The electronics of a vacuum gauge need side walls that also shed their heat. The datum is the lower edge, on the central axis.

1. Enclose boards 57 mm square, whose corners are cut away to a 4 mm radius about points 27 mm from both centrelines.
2. Take a flat plate at each end, held by four M3 x 8 screws on a 54 mm square. The plates are 1.2 mm thick above and 2.3 mm below.
3. The top board's upper face is at 26.8 mm. On it lies a soft pad, 6.5 mm thick, which the upper plate must squeeze by 10 to 15 %.
4. Let an M3 screw with a 5.6 mm head pass through the front at 5.5 mm height. It clamps a part inside and must not bear on the wall.
5. Shed 3.8 W to still air, with a rise of at most 25 °C.
6. Stay within a 110 mm circle.

2,000 a year, at a moderate price.

Everything except the screw passage can be the same at every height, so one extrusion gives walls, fins and screw ports together. 6063-T6 extrudes well in thin sections and conducts heat. At 2,000 a year a die pays, and each piece is then sawn, faced, tapped, drilled and coated.

The length is 32.5 mm, which leaves 5.7 mm for the pad, a squeeze of 12 %. The wall is 1.8 mm. Each side has 15 fins, 1.6 mm thick at 3.9 mm pitch and 3 mm high, and each corner has one more. Outside surface is about 0.018 m²; with the upper plate's 0.004 m², 3.8 W at 8 W/m²K gives 22 °C, to be tested.

The corner ports have 2.5 mm cores, tapped M3 for 9 mm from both ends. A 1.3 mm slit opens each port inwards, so the die needs no separate thin core. The front hole is 7 mm, 0.7 mm clear of the screw's head. Across the corners it measures 91 mm.

CAD program (FreeCAD, mm):

```python
"""Housing."""

import FreeCAD as App
import Part
from FreeCAD import Vector
from math import sqrt

M3 = 3
M3_CORE = 2.5
HEAD_H = 32.5
BOW = 270  # the sides are arcs about centres this far beyond the axis
FIN_TIP, WALL_OUT, CORNER_R, CORNER_FIN = 35, 32, 3, 45.5
FINS, FIN_PITCH, FIN_T, ROOT_R = 15, 3.9, 1.6, 0.7
WALL, PORT_BOSS, PORT_SLIT, PORT_THREAD = 1.8, 6.2, 1.3, 9
SCREW_PITCH = 54
LOCK_Z, LOCK_HOLE = 5.5, 7  # the hole clears the screw's head, so that only its tip bears


def four_sided_face(path):
    """A face from a quarter of its outline, drawn counterclockwise.

    Each step is a start point with the centre and radius of the arc that follows.
    The radius is negative for a hollow arc; without a centre, a line follows.
    """
    first = path[0][0]
    ends = [step[0] for step in path[1:]] + [Vector(-first.y, first.x, 0)]
    quarter = []
    for (start, centre, radius), end in zip(path, ends):
        if centre is None:
            quarter.append(Part.LineSegment(start, end).toShape())
        else:
            outward = Vector(end.y - start.y, start.x - end.x, 0)
            outward.normalize()
            quarter.append(Part.Arc(start, centre + outward * radius, end).toShape())
    edges = [edge.rotated(Vector(0, 0, 0), Vector(0, 0, 1), 90 * i) for i in range(4) for edge in quarter]
    return Part.Face(Part.Wire(edges))


def fin_root(end, side, out, wall):
    """The centre of the round between a fin's side and the wall, and where it meets the wall."""
    centre, radius = wall
    across = (end - centre).dot(side) + FIN_T / 2 + ROOT_R
    up = sqrt((radius + ROOT_R) ** 2 - across ** 2)
    root = centre + side * across + out * up
    return root, centre + (root - centre) * (radius / (radius + ROOT_R))


def finned_square():
    """A square with bowed sides, round corners and fins."""
    bow = (Vector(-BOW, 0, 0), BOW + WALL_OUT)
    c = (sqrt(2 * (BOW + WALL_OUT - CORNER_R) ** 2 - BOW ** 2) - BOW) / 2
    lower = (Vector(c, -c, 0), CORNER_R)
    upper = (Vector(c, c, 0), CORNER_R)

    # tip, direction, and the wall before and after each fin
    fins = []
    for fin in range(FINS):
        across = (fin - FINS // 2) * FIN_PITCH
        tip = sqrt((BOW + FIN_TIP) ** 2 - across ** 2) - BOW
        before = lower if fin == 0 else bow
        after = upper if fin == FINS - 1 else bow
        fins.append((Vector(tip, across, 0), Vector(1, 0, 0), before, after))
    diagonal = Vector(1 / sqrt(2), 1 / sqrt(2), 0)
    fins.append((diagonal * CORNER_FIN, diagonal, upper, upper))

    path = []
    for tip, out, before, after in fins:
        left = Vector(-out.y, out.x, 0)
        end = tip - out * (FIN_T / 2)
        root_1, wall_1 = fin_root(end, left * -1, out, before)
        root_2, wall_2 = fin_root(end, left, out, after)
        path += [
            (wall_1, root_1, -ROOT_R),
            (root_1 + left * ROOT_R, None, 0),
            (end - left * (FIN_T / 2), end, FIN_T / 2),
            (end + left * (FIN_T / 2), None, 0),
            (root_2 - left * ROOT_R, root_2, -ROOT_R),
            (wall_2, after[0], after[1]),
        ]
    return four_sided_face(path)


def hollow_square():
    """The inside of the wall, with a boss for the screw port in each corner."""
    bow, bow_r = Vector(-BOW, 0, 0), BOW + WALL_OUT - WALL
    port, port_r = Vector(SCREW_PITCH / 2, SCREW_PITCH / 2, 0), PORT_BOSS / 2

    # the round between side and boss touches both
    to_port = port - bow
    distance = to_port.Length
    to_port.normalize()
    along = ((bow_r - ROOT_R) ** 2 - (port_r + ROOT_R) ** 2 + distance ** 2) / (2 * distance)
    aside = sqrt((bow_r - ROOT_R) ** 2 - along ** 2)
    root = bow + to_port * along + Vector(to_port.y, -to_port.x, 0) * aside
    on_bow = bow + (root - bow) * (bow_r / (bow_r - ROOT_R))
    on_port = port + (root - port) * (port_r / (port_r + ROOT_R))

    return four_sided_face([
        (Vector(on_bow.x, -on_bow.y, 0), bow, bow_r),
        (on_bow, root, ROOT_R),
        (on_port, port, -port_r),
        (Vector(on_port.y, on_port.x, 0), Vector(root.y, root.x, 0), ROOT_R),
    ])


def housing_section():
    """The extrusion: a bowed wall, fins, and an open screw port in each corner."""
    up = Vector(0, 0, HEAD_H)
    port = Vector(-SCREW_PITCH / sqrt(2), 0, 0)
    core = Part.makeCylinder(M3_CORE / 2, HEAD_H, port)
    slit = Part.makeBox(PORT_BOSS, PORT_SLIT, HEAD_H, port - Vector(0, PORT_SLIT / 2, 0))
    section = finned_square().extrude(up).cut(hollow_square().extrude(up))
    for angle in (45, 135, 225, 315):
        for tool in (slit, core):
            section = section.cut(tool.rotated(Vector(0, 0, 0), Vector(0, 0, 1), angle))
    return section


housing = housing_section()

for z in (0, HEAD_H - PORT_THREAD):
    thread = Part.makeCylinder(M3 / 2, PORT_THREAD, Vector(-SCREW_PITCH / sqrt(2), 0, z))
    for angle in (45, 135, 225, 315):
        housing = housing.cut(thread.rotated(Vector(0, 0, 0), Vector(0, 0, 1), angle))

lock_hole = Part.makeCylinder(LOCK_HOLE / 2, 2 * FIN_TIP, Vector(0, -2 * FIN_TIP, LOCK_Z), Vector(0, 1, 0))
housing = housing.cut(lock_hole)

result = housing
Part.show(result)
```
